A pair of these plates forms the mast of a toy digger, with the boom and its lifting ram hinged between them. Measure from the middle of the plate's foot line, x towards the bucket and y up. M3 pins pass at (−2.5, 100.5) for the boom and (−2.5, 36.5) for the ram, each loading the pair with about 15 N. Below the foot line lie two sheets, 5 mm together, with slots 10 mm long. A 2.5 mm cross collar, its underside at y 25, ties the pair together; it comes in from behind and is halved with each plate at x −2. If the bucket jams, each plate takes 0.45 N m of bending near its foot. 40,000 a year.

Bending builds up from the upper pin to the lower one and stays at that level down to the foot, so the plate tapers from 21 mm there to 11.5 mm at the top, 105.5 mm up. It is 2.5 mm plywood, laser cut: its load lies in the plane of the sheet, where a thin plate is stiff.

The weakest place above the foot is the halving for the collar. It runs in from the rear edge to x −2 and leaves 10.6 mm of width. There 450 N mm ÷ (2.5 × 10.6²/6) gives 9.6 MPa, still modest for plywood. I keep the slot on one side only, so the front edge runs through unbroken.

A 10 mm tab goes down 5 mm, through both sheets below, so the joint resists tilting over their full depth. If the tab alone took the bending, it would see 450 N mm ÷ (2.5 × 10²/6) = 10.8 MPa. The pins run in 3.2 mm holes. The upper one keeps 3.4 mm of wood above it, and the top corners are rounded to 1.5 mm.

CAD program (CadQuery, mm):

```python
"""Mast plate."""

import cadquery as cq

PLY = 2.5  # basswood model plywood, within 0.2
PLAY = 0.25  # of the sheet's thickness in a slot
SLOT = PLY + PLAY
LEAD = 0.5  # lead-in at the tab's corners
TAB = 10
CORNER = 1.5
PIN_HOLE = 3.2  # an M3 screw runs in it
FOOT_H = 5
DECK = FOOT_H + PLY
TABLE_Z = DECK + 2 * PLY
MAST_Z = TABLE_Z + 2 * PLY
MAST_W, MAST_TOP_W, MAST_H = 21, 11.5, 105.5
MAST_PIN_X, BOOM_PIN_Z, CRADLE_PIN_Z = -2.5, 118, 54
COLLAR_Z = 42.5
COLLAR_X = -2

# through the mast's foot and the turntable
tab = (
    cq.Workplane("XY")
    .box(TAB, 4 * PLY, PLY, centered=(True, True, False))
    .edges("|Z")
    .fillet(LEAD)
)

# halving for the collar
halving = (
    cq.Workplane("XY")
    .box(MAST_W, SLOT, PLY, centered=False)
    .translate((COLLAR_X - MAST_W, COLLAR_Z - MAST_Z, 0))
)

plate = (
    cq.Workplane("XY")
    .polyline([
        (-MAST_W / 2, 0),
        (MAST_W / 2, 0),
        (MAST_PIN_X + MAST_TOP_W / 2, MAST_H),
        (MAST_PIN_X - MAST_TOP_W / 2, MAST_H),
    ])
    .close()
    .extrude(PLY)
    .edges("|Z and >Y")
    .fillet(CORNER)
    .union(tab)
    .cut(halving)
    .pushPoints([(MAST_PIN_X, BOOM_PIN_Z - MAST_Z), (MAST_PIN_X, CRADLE_PIN_Z - MAST_Z)])
    .circle(PIN_HOLE / 2)
    .cutBlind(PLY)
)

result = plate
```
